- Lifting table of a pipetting robot, bearing a sideways plate slider.
- Datum: centre of the slider's carriage, on its seat; x right, y back, z up.
- Carriage: four M3 threads, 4 mm deep, on a 25 mm square.
- Side arms: 125 mm apart, M3 holes at y 0 and ±37, z −4.75.
- Steel tip fork: 60 wide, 6 thick, top at z −3.4. Its 39 x 53 mm window spans y −34 to 19 at rest. It slides back 15 mm between stops, above a floor plate at z −9.5.
- Steel brake slide on top: 5 thick, moves 10 mm forward between stops. Its windows, 12.5 wide and 20 long, are centred on x ±44 and start at y −38 and 28. Keeper plates lie at z 5.4.
- Ball plunger M6 x 14: at y 30, top of its body at z 15.8.
- M3 screws from below: floor plate at x ±36.5, y ±25; plastic cover, also at z −9.5, at x ±52, y ±25. From above: keeper plates at x ±44, y ±33.
- Tip pressing: 768 N down at the datum, 384 N up at x ±27, y 65.
- Ethanol, spills; 400 a year.

Two steel slides run on this part, one below and one above, so it is milled from 6061 and anodised.

- **Below:** a way 60.4 mm wide and 6.5 mm deep takes the tip fork and leaves 3 mm above it. A 38 mm square block stays in the middle. It seats the carriage at the full 9.5 mm, hides the screw heads above the floor plate, and stops the fork both ways: 53 − 38 = 15 mm.
- **Above:** four guides, 12 x 10 mm, fit the brake slide's windows with 0.25 mm at each side and stop it after 20 − 10 = 10 mm. They are 5.4 mm high, so the keepers leave the 5 mm slide 0.4 mm of play.
- **Plunger boss:** it rises 9.4 mm, which gives the high-standing plunger 7.6 mm of thread.
- **Sides:** tip pressing puts 768 × 65 = 50 N m into the arms. The outer M3 threads on each side are 74 mm apart and see 25,000 / 74 = 338 N.

The part in FreeCAD (millimetres):

```python
"""Table. The brief's datum lies at x 0, y -58, z 74 here; the axes point the same way."""

import FreeCAD as App
import Part
from FreeCAD import Vector

SIDES = (-1, 1)
THREAD_PITCH = {2: 0.4, 3: 0.5, 4: 0.7, 5: 0.8, 6: 1, 8: 1, 12: 1}  # M8 and M12 are fine threads
CLEARANCE = {3: 3.4, 4: 4.5, 5: 5.5}
COUNTERBORE = {3: 6.5, 4: 8}
SLOT_X = 62.5
GUIDE_H = 16
AXIS_Y = -58
TABLE_Z, TABLE_TOP, TABLE_Y, ISLAND_Z = 64.5, 74, (-103, -8), 79.4
SLIDER_Z = 90
DETENT_Y = -28


def pos(x, y, z, rotation=App.Rotation()):
    return App.Placement(Vector(x, y, z), rotation)


def flanks(x, spots):
    """Places on a left and a right face, at each (y, z), their z axes pointing out."""
    return [pos(s * x, y, z, App.Rotation(Vector(0, 0, 1), Vector(s, 0, 0)))
            for s in SIDES for y, z in spots]


def four(place, x, y):
    return [place * pos(a * x, b * y, 0) for a in SIDES for b in SIDES]


def carriage_holes(*carriages):
    return [p for c in carriages for p in four(c * pos(0, 0, GUIDE_H), 12.5, 12.5)]


FLIP = App.Rotation(Vector(1, 0, 0), 180)
CROSS_CARRIAGE = pos(0, AXIS_Y, SLIDER_Z, FLIP)
TABLE_SCREWS = flanks(SLOT_X, [(AXIS_Y + y, (TABLE_Z + TABLE_TOP) / 2) for y in (-37, 0, 37)])
FLOOR_SCREWS, APRON_SCREWS = (four(pos(0, AXIS_Y, TABLE_Z, FLIP), x, 25) for x in (36.5, 52))
LID_SCREWS = four(pos(0, AXIS_Y, ISLAND_Z), 44, 33)


def block(x, y, z, r=0):
    """A block between limits (one number: to both sides), its upright edges rounded."""
    (x0, x1), (y0, y1), (z0, z1) = (v if isinstance(v, tuple) else (-v, v) for v in (x, y, z))
    box = Part.makeBox(x1 - x0, y1 - y0, z1 - z0, Vector(x0, y0, z0))
    if r:
        box = box.makeFillet(r, [e for e in box.Edges if e.BoundBox.ZLength > (z1 - z0) / 2])
    return box


def rod(d, low, high, places):
    return [Part.makeCylinder(d / 2, high - low, Vector(0, 0, low)).transformed(p.toMatrix())
            for p in places]


def tap(places, d, depth):
    """Blind threads, drilled three pitches deeper."""
    return (rod(d, -depth, 0, places)
            + rod(d - THREAD_PITCH[d], -depth - 3 * THREAD_PITCH[d], 0, places))


def clear(places, d, grip, through):
    """Clearance holes, counterbored from the grip to the outer face."""
    return rod(CLEARANCE[d], 0, grip, places) + rod(COUNTERBORE[d], grip, through, places)


table = block(SLOT_X, TABLE_Y, (TABLE_Z, TABLE_TOP))
table = table.cut(block(30.2, TABLE_Y, (TABLE_Z, TABLE_Z + 6.5)))  # way of the tip fork

raised = [block(19, (AXIS_Y - 19, AXIS_Y + 19), (TABLE_Z, TABLE_TOP), 3)]
for x, y, _ in (p.Base for p in LID_SCREWS):  # guides of the brake slide
    raised.append(block((x - 6, x + 6), (y - 5, y + 5), (TABLE_TOP, ISLAND_Z), 2))
raised += rod(12, TABLE_TOP, ISLAND_Z + 4, [pos(0, DETENT_Y, 0)])
table = table.multiFuse(raised).removeSplitter()

holes = rod(6, TABLE_Z, SLIDER_Z, [pos(0, DETENT_Y, 0)])
holes += rod(3, TABLE_Z - ISLAND_Z, 0, LID_SCREWS)
holes += rod(3, TABLE_Z - TABLE_TOP, 0, FLOOR_SCREWS + APRON_SCREWS)
holes += clear(carriage_holes(CROSS_CARRIAGE), 3, 4.5, TABLE_TOP - TABLE_Z)
holes += tap(TABLE_SCREWS, 3, 9)

result = table.cut(holes).removeSplitter()
Part.show(result)
```
